The connector box at the foot of a robot arm is folded from 3 mm steel sheet and open at the front, and this piece gives its removable connector plate something firm to close against, to IP54. Taking the box's middle as y = 0 and heights from the arm's mounting face, the mouth is 272 mm wide inside and 207 high at its top, with 3 mm bend radii; at the bottom two flanges, whose tops lie at 25, reach in to y ±112, and between them the arm's foot lies at 22. The 2 mm plate takes M5 screws at height 201, y 0 and ±119, and at y ±130, heights 50, 110 and 170, and the sockets behind it fill y ±114 and heights 54 to 166. The yearly need is 200.

The box's sheet meets the plate edge-on, and 3 mm is too thin to tap there. A flat ring inside the mouth gives the screws a seat and the sealant a continuous land.

It is laser-cut from 5 mm S235 and welded in. Five millimetres hold six turns of an M5 thread, and an M5×8 screw through the 2 mm plate uses them all.

The outline follows the mouth with 0.2 mm to spare at the flanges, and steps down between them to the foot, so no gap is left at the bottom. The window is 242 × 156 mm, from height 36 to 192, and clears all the sockets. That leaves bars 15 mm wide at the sides and top. The screws stand 6 mm from the outer edge, which the weld to the box backs up.

CAD program (CadQuery, mm):

```python
"""Box frame, drawn lying flat: X is the brief's y, Y the height above the arm's mounting face. z = 0 is the face toward the connector plate, and Z runs into the box."""

import cadquery as cq

FOOT_THICK = 22
GUARD_HIGH = 210
BOX_HALF = 139
BOX_THICK = 3
BEND_RADIUS = 3
BOX_FLANGE = 27
BOX_FRAME_THICK = 5
PANEL_SCREW = 5
PANEL_SCREWS = [(y, 201) for y in (-119, 0, 119)] + [(y, z) for y in (-130, 130) for z in (50, 110, 170)]


def oblong(x0, x1, y0, y1, r):
    """A plate as thick as the frame, with rounded corners."""
    return (
        cq.Workplane("XY")
        .center((x0 + x1) / 2, (y0 + y1) / 2)
        .rect(x1 - x0, y1 - y0)
        .extrude(BOX_FRAME_THICK)
        .edges("|Z")
        .fillet(r)
    )


def box_section(low, high):
    """The inside of the box, down to the foot between the box's flanges."""
    inside, between = BOX_HALF - BOX_THICK, BOX_HALF - BOX_FLANGE - 0.2
    return oblong(-inside, inside, low + BOX_THICK + 0.2, high, BEND_RADIUS + 0.2).union(
        oblong(-between, between, low, high, 0.5)
    )


inside = BOX_HALF - BOX_THICK
window = oblong(15 - inside, inside - 15, FOOT_THICK + 14, GUARD_HIGH - BOX_THICK - 15, 6)
screws = cq.Workplane("XY").pushPoints(PANEL_SCREWS).circle(PANEL_SCREW / 2).extrude(BOX_FRAME_THICK)

result = box_section(FOOT_THICK, GUARD_HIGH - BOX_THICK).cut(window).cut(screws)
```
